- Gives a small drone its two glowing headlights and the lit strip between them.
- Datum: midway between the lamp axes, in the plane of the lamps' rear rims; forward and up are positive.
- Two 3 mm LEDs shine forward on axes 20.8 mm to each side. Their tips reach 4.2 mm forward.
- The nose shell has oval openings of 10.0 × 8.6 mm round both axes. Between them runs a slot from 0.85 mm below the axes to 4.05 mm above. The shell parts at the height of the axes, and the bar goes up into its upper half. Edges of both halves stand 0.1 mm behind the lamps' rear rims and stop a push.
- The shell is 1 mm thick. Its nose is curved to a 50 mm radius, with its foremost point 7.5 mm forward.
- The light must look even, with no visible LED.
- Fingers push and pull at the nose; nothing may come out forward.
- 150,000 a year.

Lamps and strip are one moulding, so there is one part to align and no joint to see. Milky polycarbonate spreads the light and stands knocks at the nose.

Each lamp is an oval barrel of 9.8 × 8.4 mm, 0.1 mm clear of its opening all round and drafted 1° so that the part draws forward. The lamp's face is raked 24° and slightly sunk inside a rim. Behind it the lamp is hollow, and the face is an even 1.5 mm thick: a socket for a 3 mm LED would leave 0.8 mm ahead of its upper edge and 2.2 mm ahead of its lower one, and the LED would show as a bright spot.

The strip is 2 mm thick, follows the nose curve and stands 0.3 mm proud. A lip 28 mm long rises behind the shell above the slot, so a pull from the front only draws it tighter.

The brief's two LEDs can't light the strip evenly. They shine forward, so only stray light would enter it: its middle is 16 mm from either lamp, and even a loss of just half in every 4 mm would leave an eighth there. We therefore ask the lights' designer for one board in their place, 48 × 6.2 × 0.8 mm, that reaches from 1.4 mm below the lamp axes to 4.8 mm above. It bears nine flat wide-angle LEDs, 0.6 mm high and 5.7 mm apart, 0.5 mm below the axes, and has two 1.0 mm holes, 41.6 mm apart and 3.55 mm above the axes. The top of each lamp's rim runs back 4.5 mm and ends in a 0.9 mm pin, which is melted over behind the board. The lamps have no sockets for 3 mm LEDs, so the bar needs this board.

The LEDs stand about 7 to 10 mm behind faces and strip, which is more than their spacing. A flat LED's light on a parallel face falls with the fourth power of the cosine, so the strip gets within 2% as much between two LEDs as in front of one. Toward its dimmest edge a lamp or the strip fades to about half of its brightest spot, but slowly and without a step, which the eye barely notices. The row also lights the shell round the slot from behind, so we ask the shell's designer for a plastic that is opaque at 1 mm.

The model, in CadQuery:

```python
"""Light bar. The datum lies at (-53.8, 0, 31.2); forward is -X and up is +Z. The canopy is the nose shell's upper half."""

import math
import cadquery as cq

SIDES = (-1, 1)  # left, right
DRAFT, RIB_DRAFT = 1.0, 0.6
NOSE_X, NOSE_R, CHEEK_X, CHEEK_Y = -65.2, 50, -54.7, 26  # the canopy's rounded nose and the corners beside it
BAR_Z0, BAR_Z1, BAR_PROUD = 30.4, 35.2, 0.3
LAMP_X, LAMP_Y, LAMP_Z, LAMP_W, LAMP_H, LAMP_LENGTH, LAMP_RAKE, LAMP_RIM, LAMP_FACE = -59.8, 20.8, 31.2, 9.8, 8.4, 6, 24, 0.8, 1.5
POST_L, PIN_D, PIN_L, PIN_UP = 4.5, 0.9, 1.4, 3.55  # a post and its pin behind each lamp carry the LED board


def tan(degrees):
    return math.tan(math.radians(degrees))


def nose(inset, z0, z1):
    """The front of the canopy's plan, moved inward by inset."""
    sweep = math.atan2(CHEEK_X - NOSE_X, CHEEK_Y)
    centre, r, back = NOSE_X + NOSE_R / math.cos(sweep), NOSE_R - inset, -45
    x, y = centre - r * math.cos(sweep), r * math.sin(sweep)
    y_back = y + (back - x) / math.tan(sweep)
    return (
        cq.Workplane("XY", origin=(0, 0, z0))
        .moveTo(back, -y_back)
        .lineTo(x, -y)
        .threePointArc((centre - r, 0), (x, y))
        .lineTo(back, y_back)
        .close()
        .extrude(z1 - z0)
    )


def nose_band(outer, inner, z0, z1, half):
    """A strip along the canopy's nose, between two insets."""
    span = cq.Workplane("XY", origin=(-60, 0, (z0 + z1) / 2)).box(20, 2 * half, z1 - z0 + 2)
    return nose(outer, z0, z1).cut(nose(inner, z0 - 1, z1 + 1)).intersect(span)


def lamp_barrel(inset, z0, z1, draft=DRAFT):
    end = inset + (z1 - z0) * tan(draft)
    return (
        cq.Workplane("XY", origin=(0, 0, z0))
        .ellipse(LAMP_W / 2 - inset, LAMP_H / 2 - inset)
        .workplane(offset=z1 - z0)
        .ellipse(LAMP_W / 2 - end, LAMP_H / 2 - end)
        .loft(ruled=True, combine=True)
    )


def ahead_of_face(depth):
    """The room ahead of a lamp's raked face, from depth behind it."""
    rake = math.radians(LAMP_RAKE)
    face = cq.Plane((0, 0, LAMP_LENGTH), (1, 0, 0), (0, math.sin(rake), math.cos(rake)))
    return cq.Workplane(face).workplane(offset=-depth).circle(8).extrude(6 + depth)


def lamp_place(side):
    """On a lamp's rear rim, looking forward."""
    return cq.Location(cq.Plane((LAMP_X + LAMP_LENGTH, side * LAMP_Y, LAMP_Z), (0, -1, 0), (-1, 0, 0)))


def make_lamp():
    rim = LAMP_RIM + 0.1
    recess = cq.Workplane("XY").ellipse(LAMP_W / 2 - rim, LAMP_H / 2 - rim).extrude(9).intersect(ahead_of_face(0.3))
    # The top of the rim runs back as a post, with a pin that is melted over behind the LED board
    post_run = POST_L + 2.5
    post_end = 5 - 2 * post_run * tan(RIB_DRAFT)
    post = (
        cq.Workplane("XY", origin=(0, 2.5, 1.5))
        .rect(5, 5)
        .workplane(offset=-post_run)
        .rect(post_end, post_end)
        .loft(ruled=True, combine=True)
        .intersect(lamp_barrel(0.16, -POST_L, 1, -RIB_DRAFT))
    )
    pin = cq.Workplane("XY", origin=(0, PIN_UP, -POST_L - PIN_L)).circle(PIN_D / 2).extrude(PIN_L + 0.5)
    return lamp_barrel(0, 0, 9).cut(ahead_of_face(0)).cut(recess).union(post).union(pin)


def make_light_bar():
    lamp = make_lamp()
    # a hollow that leaves an even face
    room = lamp_barrel(1.15, -POST_L - 0.3, 9, RIB_DRAFT).cut(ahead_of_face(0.3 + LAMP_FACE))
    part = nose_band(-BAR_PROUD, 1.7, BAR_Z0, BAR_Z1, LAMP_Y).union(nose_band(1.6, 2.7, BAR_Z1 - 1.2, BAR_Z1 + 1, 14))
    for side in SIDES:
        part = part.union(cq.Workplane(obj=lamp.val().moved(lamp_place(side))))
    for side in SIDES:
        part = part.cut(cq.Workplane(obj=room.val().moved(lamp_place(side))))
    return part


result = make_light_bar()
```
